- 40,000 a year, for the outer segment of a robot finger that carries a soft pad on its palm side.
- Datum: the pivot axis. A fixed steel pin, 1.96 mm across, lies in a fork whose inner faces are 9.4 mm apart.
- The fork's floor is 3.4 mm below the axis, and its cheeks reach 3.8 mm beyond it. The floor is only a ledge at the back, which starts 2.6 mm behind the axis. From there to the palm side the fork is open to 12 mm below the axis, for the link and the bent part.
- The part turns 83° towards the palm.
- A link drives it through a pin 5.6 mm to the palm side of the axis and 7.9 mm beyond it. The link's eye is 4.4 mm wide and 3.8 mm across.
- That pin is 9 mm long and goes in from one side. It is 2.46 mm across at one end and 1.96 mm at the other, with a 2.06 mm knurl that bites in the link.
- Loads: 56 N at 18 mm from the axis or 25 N at 31 mm. The link then carries up to 210 N.
- Room: 15 mm wide, 43 mm beyond the axis. Indoors.

The part carries moderate loads and has a sculpted shape, so it is injection moulded in PA6-GF30. Only its pivots are reamed. The link's 210 N splits over two journals. The smaller one bears on about 1.7 mm of length: 105 / (1.96 × 1.7) = 32 MPa, which the glass-filled nylon can bear.

The tongue is 9.1 mm wide, with about 0.15 mm of play on each side in the fork. Its hub has a 3.1 mm radius. The edge of the fork's ledge is √(2.6² + 3.4²) = 4.3 mm from the axis, so the hub clears it by about 1 mm. At 83° the tongue's palm side dips about 7 mm below the axis, where the fork is open. A slot about 4.8 mm wide takes the link's eye. The link pin's bores are 2.5 and 2 mm, so the knurl passes the first one freely and reaches the link.

The palm side is cut back to a flat seat for the pad. A pocket 7.4 mm wide keys the pad and leaves a wall of roughly 2 mm behind it, which keeps the moulding from being a solid lump. The parting follows the widest line, and core pins form the pin wells from both sides.

The part in build123d (millimetres):

```python
"""Fingertip."""

import math
from bisect import bisect
from collections import namedtuple
from itertools import accumulate
from build123d import *

Bore = namedtuple("Bore", "at along d depth kind lead through pitch", defaults=("drill", 0, True, 0))
COARSE = {1.4: 0.3, 1.6: 0.35, 2: 0.4, 2.5: 0.45, 3: 0.5}
PX = (1, 0, 0)
NX = (-1, 0, 0)
CORE_DRAFT = 0.6
SKIN_DRAFT = 1.5
PIN_D = 2
LINK_JOURNAL_D = 2.5
DOWEL_LEAD = 2.6
LEAD_IN = 0.3
LINK_PIN = (-5.6, 7.9)  # y, z from the pivot axis
TONGUE = 4.55
WHEEL_SLOT = 2.4
TIP_HUB_R, TIP_DOME, TIP_LEAN, TIP_LEAN_FROM = 3.1, 7.4, 0.28, 4
TIP_PAD_FROM = 13
TIP_PAD_SEAT = -6.6
TIP_PAD_CORNER = 4.8
TIP_ROWS = [(2, 6.2, -7.3, 3.8, 3.6, 3.6), (9, 6.2, -8.1, 3.6, 3.6, 3.2), (14, 6.3, -9.9, 2.8, 3.6, 2.8), (22, 6.3, -12, 0.8, 3.2, 2.5), (31, 6.2, -13.4, -2.6, 2.8, 2.3)]


def point(axis, u, v, w):
    """u, v across the axis in the order x, y, z; w along it."""
    return Vector({"x": (w, u, v), "y": (u, w, v), "z": (u, v, w)}[axis])


def outline(corners, axis, w, inset=0.0):
    """A closed outline through corners (u, v, radius), square to the axis at w, moved inward by inset."""
    spots = [Vector(c[0], c[1]) for c in corners]
    turn = math.copysign(1, sum(a.cross(b).Z for a, b in zip(spots, spots[1:] + spots[:1])))
    bends = []
    for k, corner in enumerate(corners):
        a, b = (spots[k] - spots[k - 1]).normalized(), (spots[(k + 1) % len(spots)] - spots[k]).normalized()
        tip = spots[k] + Vector(-a.Y - b.Y, a.X + b.X) * (turn * inset / (1 + a.dot(b)))
        bend = [tip]
        if len(corner) > 2 and corner[2]:
            radius, half = max(corner[2] - inset * math.copysign(1, a.cross(b).Z * turn), 0.1), math.acos(a.dot(b)) / 2
            bend = [tip - a * radius * math.tan(half), tip + (b - a).normalized() * radius * (1 / math.cos(half) - 1), tip + b * radius * math.tan(half)]
        bends.append([point(axis, p.X, p.Y, w) for p in bend])
    edges = []
    for bend, following in zip(bends, bends[1:] + bends[:1]):
        if len(bend) == 3:
            edges.append(Edge.make_three_point_arc(*bend))
        if (following[0] - bend[-1]).length > 1e-6:
            edges.append(Edge.make_line(bend[-1], following[0]))
    return Wire(edges)


def oblong(u0, u1, v0, v1, r=0, r_far=None):
    """Corners of a rectangle; r_far is the radius of those at v1."""
    r_far = r if r_far is None else r_far
    return [(u0, v0, r), (u1, v0, r), (u1, v1, r_far), (u0, v1, r_far)]


def prism(corners, axis, start, end, draft=0.0, parting=None, inset=0.0):
    """The outline extruded from start to end. With draft it narrows from start, or both ways from the parting."""
    if not draft:
        return Solid.extrude(Face(outline(corners, axis, start, inset)), point(axis, 0, 0, end - start))
    widest, levels = (start, (start, end)) if parting is None else (parting, (start, parting, end))
    return Solid.make_loft([outline(corners, axis, w, inset + abs(w - widest) * math.tan(math.radians(draft))) for w in levels], ruled=True)


def eased(solid, axis, size, rounded=False):
    """The prism with the rims of its two ends chamfered, or rounded."""
    ends = solid.faces().filter_by(axis).sort_by(axis)
    rims = [*ends[0].edges(), *ends[-1].edges()]
    return solid.fillet(size, rims) if rounded else solid.chamfer(size, None, rims)


def turned(profile):
    """The profile (radius, z) revolved about z."""
    return Solid.revolve(Face(outline(profile, "y", 0)), 360, Axis.Z)


def tap_drill(bore):
    return round(bore.d - (bore.pitch or COARSE[bore.d]), 2)


def drilled_depth(bore):
    """A blind thread's core hole runs three pitches further."""
    return bore.depth + 3 * COARSE[bore.d] * (not bore.through) if bore.kind == "tap" and not bore.pitch else bore.depth


def bored(bores):
    """What drills, reamers and taps take away."""
    cuts = []
    for bore in bores:
        r, lead = bore.d / 2, max(bore.lead, bore.d) / 2
        profile = [(0, -0.3), (lead, -0.3), *([(lead, 0), (r, lead - r)] if lead > r else []), (r, bore.depth)]
        if bore.through or bore.kind == "flat" or bore.pitch:
            profile.append((0, bore.depth))
        elif bore.kind == "tap":
            profile += [(tap_drill(bore) / 2, bore.depth), (tap_drill(bore) / 2, drilled_depth(bore)), (0, drilled_depth(bore) + 0.18 * tap_drill(bore))]
        else:
            profile.append((0, bore.depth + 0.18 * bore.d))
        cuts.append(Plane(bore.at, z_dir=bore.along) * turned(profile))
    return cuts


def section(z, x0, x1, y0, y1, n_front, n_back, mid, bow, slope, side):
    """The outline across z: two superellipses that meet at y = mid and lean in from there by slope. Its ends lie further along z, by 0.2 times bow at x0 and 1.8 times at x1."""
    x, half, edges = (x0 + x1) / 2, (x1 - x0) / 2, []
    for high, power in ((y0 - mid, n_front), (y1 - mid, n_back)):
        lean, fine = min(slope * abs(high), 0.6 * half), []
        for k in range(201):
            rise, across = math.sin(k * math.pi / 200) ** (2 / power) * (0 < k < 200), math.cos(k * math.pi / 200)
            across = math.copysign(abs(across) ** (2 / power), across)
            fine.append((x + (half - lean * rise) * across, mid + high * rise, z + bow * across * (across + 0.8)))
        run = [0, *accumulate(math.dist(a, b) for a, b in zip(fine, fine[1:]))]
        spots = [(bisect(run, s := run[-1] * k / 16) - 1, s) for k in range(1, 16)]
        points = [fine[0], *(tuple(a + (b - a) * (s - run[i]) / (run[i + 1] - run[i]) for a, b in zip(fine[i], fine[i + 1])) for i, s in spots), fine[-1]]
        ways = [Vector(-lean, way * high, 0).normalized() * (run[-1] / 16) for way in (1, -1)]
        edges.append(Edge.make_spline(points, ways, parameters=list(range(17)), scale=False))
    return Wire([edges[side > 0], Edge.make_line(fine[-1], fine[0])] if side else edges)


def even(rows, count):
    """Rows at even steps, on curves that pass through the given ones and never overshoot them."""
    steps = [math.hypot(b[0] - a[0], max(abs(v - u) for u, v in zip(a[1:5], b[1:5]))) for a, b in zip(rows, rows[1:])]
    rates = [[(v - u) / h for u, v in zip(a, b)] for a, b, h in zip(rows, rows[1:], steps)]
    slopes = [rates[0], *([2 * p * q / (p + q) if p * q > 0 else 0 for p, q in zip(a, b)] for a, b in zip(rates, rates[1:])), rates[-1]]
    out = []
    for i in range(count):
        s, k = i * sum(steps) / (count - 1), 0
        while k < len(steps) - 1 and s > steps[k]:
            s, k = s - steps[k], k + 1
        t, h = s / steps[k], steps[k]
        out.append([(1 + 2 * t) * (1 - t) ** 2 * a + t * (1 - t) ** 2 * h * p + t * t * (3 - 2 * t) * b + t * t * (t - 1) * h * q for a, b, p, q in zip(rows[k], rows[k + 1], slopes[k], slopes[k + 1])])
    return out


def rate(rows, k, column):
    a, b = rows[max(k - 1, 0)], rows[min(k + 1, len(rows) - 1)]
    return (b[column] - a[column]) / (b[0] - a[0])


def domed(rows, depth, lean=0.0):
    """The rows with a dome on their far end."""
    z, x0, x1, y0, y1, n_front, n_back, mid, bow = rows[-1]
    dome = []
    for angle in (12, 24, 36, 48, 58, 67, 75, 83):
        f, along = math.cos(math.radians(angle)), depth * math.sin(math.radians(angle))
        centre = mid - lean * along
        dome.append((z + along, x0 * f, x1 * f, centre + (y0 - mid) * f, centre + (y1 - mid) * f, n_front, n_back, centre, bow))
    return [*rows, *dome]


def sculpted(rows, count=22, side=0, ribs=0.0, draft=SKIN_DRAFT):
    """A smooth solid along z through rows (z, x0, x1, y0, y1, n_front, n_back, mid, bow); ribs sinks every other section."""
    rows = even(rows, count)
    slopes = [math.tan(math.radians(draft)) * min(math.hypot(1, max(abs(rate(rows, k, 1)), abs(rate(rows, k, 2)))), 4) for k in range(count)]
    for row in rows[1:-3:2]:
        row[3] += ribs
    return Solid.make_loft([section(*row, slope, side) for row, slope in zip(rows, slopes)])


FINGERTIP_BORES = [Bore((TONGUE, 0, 0), NX, PIN_D, 2 * TONGUE, "ream", DOWEL_LEAD), Bore((TONGUE, *LINK_PIN), NX, LINK_JOURNAL_D, TONGUE, "ream"),
                   Bore((-TONGUE, *LINK_PIN), PX, PIN_D, TONGUE, "ream")]


def fingertip_rows(proud=0.0):
    rows = [(z, -w - proud, w + proud, front - proud, back + proud, nf, nb, (TIP_LEAN_FROM - z) * TIP_LEAN, 0) for z, w, front, back, nf, nb in TIP_ROWS]
    return domed(rows, TIP_DOME + proud, TIP_LEAN)


def tip_pad_room():
    return prism([(-16, TIP_PAD_FROM - 0.6), (TIP_PAD_SEAT, TIP_PAD_FROM + 0.2, TIP_PAD_CORNER), (TIP_PAD_SEAT, 45), (-16, 45)], "x", -9, 9)


def tip_pocket():
    """The cored pocket that keys the pad."""
    floor = prism([(-8, 15), (0.4, 15), (-2.1, 24, 20), (-5.6, 33), (-8, 33)], "x", -5, 5)
    return prism(oblong(-3.7, 3.7, 15.5, 31.5, 1, 3), "y", TIP_PAD_SEAT - 0.5, 2, 2) & floor


def tip_slot():
    """The slot for the link's eye."""
    side = [(-12, -4), (-2.9, -4), (-2.9, 3.4), (1.2, 3.8, 1), (1.2, 12.2, 1), (-12, 12.6)]
    return prism(side, "x", -3, 3) & prism(oblong(-WHEEL_SLOT + 0.1, WHEEL_SLOT - 0.1, -6, 15), "y", 2, -13, -CORE_DRAFT)


def pin_recess(side):
    """The well round an end of the link pin, with the lead-in of its bore."""
    lead = (LINK_JOURNAL_D if side > 0 else PIN_D) / 2 + 0.25
    return Plane((side * TONGUE, *LINK_PIN), z_dir=(side, 0, 0)) * turned([(0, -0.5), (lead - 0.5, -0.5), (lead, 0), (1.65, 0), (1.8, 2.5), (0, 2.5)])


def fingertip_moulding():
    y, z = LINK_PIN
    tongue = [(TIP_HUB_R, 7), (TIP_HUB_R, -TIP_HUB_R, 3.05), (-1.8, -TIP_HUB_R, 3.05), (y - 2.5, z - 0.9, 2), (y - 2, z + 2.6), (-2, z + 2.6)]
    with BuildPart() as tip:
        add(sculpted(fingertip_rows()))
        add(prism([(6, 4.9), (0, 4.55), (-12, 11), (-12, 0), (6, 0)], "x", -8, 8), mode=Mode.SUBTRACT)
        add(tip_pad_room(), mode=Mode.SUBTRACT)
        add(eased(prism(tongue, "x", -TONGUE, TONGUE), Axis.X, LEAD_IN))
        add([tip_slot(), tip_pocket(), pin_recess(-1), pin_recess(1)], mode=Mode.SUBTRACT)
    return tip.part


with BuildPart() as tip:
    add(fingertip_moulding())
    add(bored(FINGERTIP_BORES), mode=Mode.SUBTRACT)

result = tip.part
```
